Under a patient's thigh lies a trough of 3 mm aluminium sheet, and one round post carries it. Your part joins the two.

Datum: the post's axis, with positive toward the hip. The post is 20 mm in diameter and ends in a spigot 11.9 across and 5 long. The trough's bottom is flat over a width of 80 and runs from −143 to +67. It has holes for M5 × 12 screws on its centre line at −113, −43 and +42; their tips mustn't stick out below your part.

The thigh and a spasm press down with 240 N, at worst all at the far screw. It is wiped with disinfectant after each patient, and hands touch it. Fifty a year.

All the bending ends at the post, where the spigot's hole weakens the section. With a bar 30 × 10, the hole of 12.1 leaves 17.9 mm of width. 240 N × 113 mm is 27 N m, which gives 91 MPa there. That is well inside what 304 stainless takes, and it needs no coat against disinfectant.

Stock flat bar has the right section, so the part is only sawn to 193, chamfered, drilled and tapped. It runs from −126 to +67, past the outer screws and within the trough. Left sharp, a sawn end can cut the hands that touch and wipe it, so all outer edges have a chamfer of 0.5.

The 10 mm of thickness also suits the screws: 12 long through 3 mm of sheet, they end 1 mm inside the bar. The spigot is 5 long, so it fills half of its hole. The other half is left for a plug weld that stays below the face on which the trough lies.

CAD program (OpenSCAD, mm):

```openscad
// Thigh rail. x runs toward the hip, and the post's axis is at x = 58; the post enters from z = 0, and the trough lies on z = 10.

$fn = 96;

POST_SOCKET = 12.1;
POST_X = 58;
CUFF_RAIL = [30, 10];
RAIL_CHAMFER = 0.5;  // hands touch and wipe the bar
THIGH_RAIL_S = [-68, 125];
THIGH_SCREW_S = [-55, 15, 100];
eps = 0.01;

// A block with all twelve edges chamfered: each cube reaches one pair of faces.
module chamfered_block(size, c) {
    hull()
        for (inset = [[0, c, c], [c, 0, c], [c, c, 0]])
            translate(inset)
                cube(size - 2 * inset);
}

module drill(x, d, depth) {
    translate([x, 0, -eps])
        cylinder(d = d, h = depth + 2 * eps);
}

module cuff_rail(span, screws, post) {
    wide = CUFF_RAIL[0];
    high = CUFF_RAIL[1];
    difference() {
        translate([span[0], -wide / 2, 0])
            chamfered_block([span[1] - span[0], wide, high], RAIL_CHAMFER);
        for (s = screws)
            drill(s, 5, high);
        drill(post, POST_SOCKET, high);
    }
}

cuff_rail(THIGH_RAIL_S, THIGH_SCREW_S, POST_X);
```
